The cruise motor of a survey drone sits behind the fuselage and pushes it forward with up to 110 N, at a torque of up to 3.5 N m. Between motor and fuselage goes a removable plate. From the thrust axis, the motor has a flat base 70 mm across with four M4 threads on a 44 mm circle. The fuselage ends in a metal ring with a 96 mm bore and four M3 threads on a 105 mm circle, both sets at 45°. The shell round it is 112 mm wide and 118 mm high outside, with a 1 mm wall. An equipment tray ends in a tab, 14 x 3 mm, centred 16.5 mm above the axis, which the plate must steady. Three 5 mm motor leads pass 22 mm to one side. Warm air should be able to leave. 120 a year.

The thrust presses the plate onto the ring, so it bends only across the 13 mm between the motor's base and the ring's bore. I choose 3 mm aluminium 6061, laser cut and deburred, which also stands the motor's warmth. Six 14 mm holes leave about 186 mm of metal round a 43 mm radius. The bending stress is then 6 x 110 x 13 / (186 x 3²) = 5.1 MPa, so there is plenty in hand.

Those six holes begin just outside the motor's base and reach only 2 mm over the ring, so they stay open for air. A seventh takes the three leads, and an eighth lies on the axis. Together the leads are 10.8 mm across, which leaves 1.6 mm all round, and vibration would wear through bare insulation on the seventh hole's metal edge. A grommet's rim would lie under the motor's base and keep it off the plate. So I put the leads in a silicone sleeve with a 1 mm wall, 25 mm long, before the motor goes on. It starts at the motor's base and is tied to them ahead of the plate; at 12.8 mm it passes the 14 mm hole with 0.6 mm all round.

The outline follows the shell's inside with 0.7 mm of clearance, so the plate lifts off aft with the motor on it. A slot of 14.6 x 3.2 mm catches the tray's tab. With the plate off, the tray is free to come out.

CAD program (OpenSCAD, mm):

```openscad
// Firewall. It comes off aft with the motor, and frees the stern tray.
//
// It is drawn flat in the XY plane, with y up and the thrust axis at x = 0, y = 347.

$fn = 96;

SEAM = 0.08;  // half the glue line between two shell halves
SLIP = 0.1;  // play above and below the tray's tab, which slides in its slot
LEAN = 0.025;  // draft at a shell's rim
HULL = [  // y, half width, keel, crown, fullness below and above
    [450, 98, 253, 479, 2.6, 3.7],
    [600, 76, 273, 446, 2.5, 3.4],
    [742, 56, 288, 406, 2.2, 2.4],
];
HULL_WALL = 1.0;
CRUISE_MOTOR_CIRCLE = 44;
THRUST_Z = 347;
FIREWALL = 3;
STERN_CIRCLE = 105;
STERN_TRAY_Z = 362;
STERN_TRAY = 3;
STERN_TAB = 14;
GAP = 0.7;  // between the firewall and the shell

function rate(a, b, column) = (b[column] - a[column]) / (b[0] - a[0]);

// Slope of the fair curve through the hull's rows, at the stern.
function stern_slope(column) =
    let (
        g = HULL[1][0] - HULL[0][0],
        h = HULL[2][0] - HULL[1][0],
        p = rate(HULL[0], HULL[1], column),
        q = rate(HULL[1], HULL[2], column),
        inner = p * q > 0 ? 3 * (g + h) / ((2 * h + g) / p + (h + 2 * g) / q) : 0
    )
    1.5 * q - 0.5 * inner;

// A size at the stern, moved its way by a wall that is measured square to the surface.
function inset(column, wall, way) =
    HULL[2][column] + way * wall * norm([1, stern_slope(column)]);

// A point of half a full oval: angle -90 is the keel, 0 its crest and 90 the crown.
function oval(angle, start, end, high, full_start, full_end) =
    let (
        n = full_start + (full_end - full_start) * (1 + sin(angle)) / 2,
        r = pow(pow(abs(cos(angle)), n) + pow(abs(sin(angle)), n), -1 / n),
        up = (high - SEAM) * r * cos(angle)
    )
    [SEAM + up, (start + end) / 2 + ((end - start) / 2 - LEAN * up) * r * sin(angle)];

function round_thrust_line(d, count = 4, first = 45) =
    [for (k = [0 : count - 1])
        let (a = first + 360 * k / count)
        [d / 2 * cos(a), THRUST_Z + d / 2 * sin(a)]];

// The room in the fuselage at the stern.
module hull_outline(gap) {
    wall = HULL_WALL + gap;
    half = inset(1, wall, -1);
    keel = inset(2, wall, 1);
    crown = inset(3, wall, -1);
    side = [for (a = [-90 : 90]) oval(a, keel, crown, half, HULL[2][4], HULL[2][5])];
    polygon(concat(
        side,
        [for (k = [len(side) - 1 : -1 : 0]) [-side[k][0], side[k][1]]]
    ));
}

module holes(d, places) {
    for (p = places)
        translate(p) circle(d = d);
}

linear_extrude(FIREWALL, center = true)
    difference() {
        hull_outline(GAP);
        holes(4.5, round_thrust_line(CRUISE_MOTOR_CIRCLE));
        holes(3.4, round_thrust_line(STERN_CIRCLE));
        holes(14, round_thrust_line(86, 6, 30));
        holes(14, [[0, THRUST_Z], [CRUISE_MOTOR_CIRCLE / 2, THRUST_Z]]);  // the last takes the motor's leads in their silicone sleeve
        translate([0, STERN_TRAY_Z + STERN_TRAY / 2])
            square([STERN_TAB + 0.6, STERN_TRAY + 2 * SLIP], center = true);
    }
```
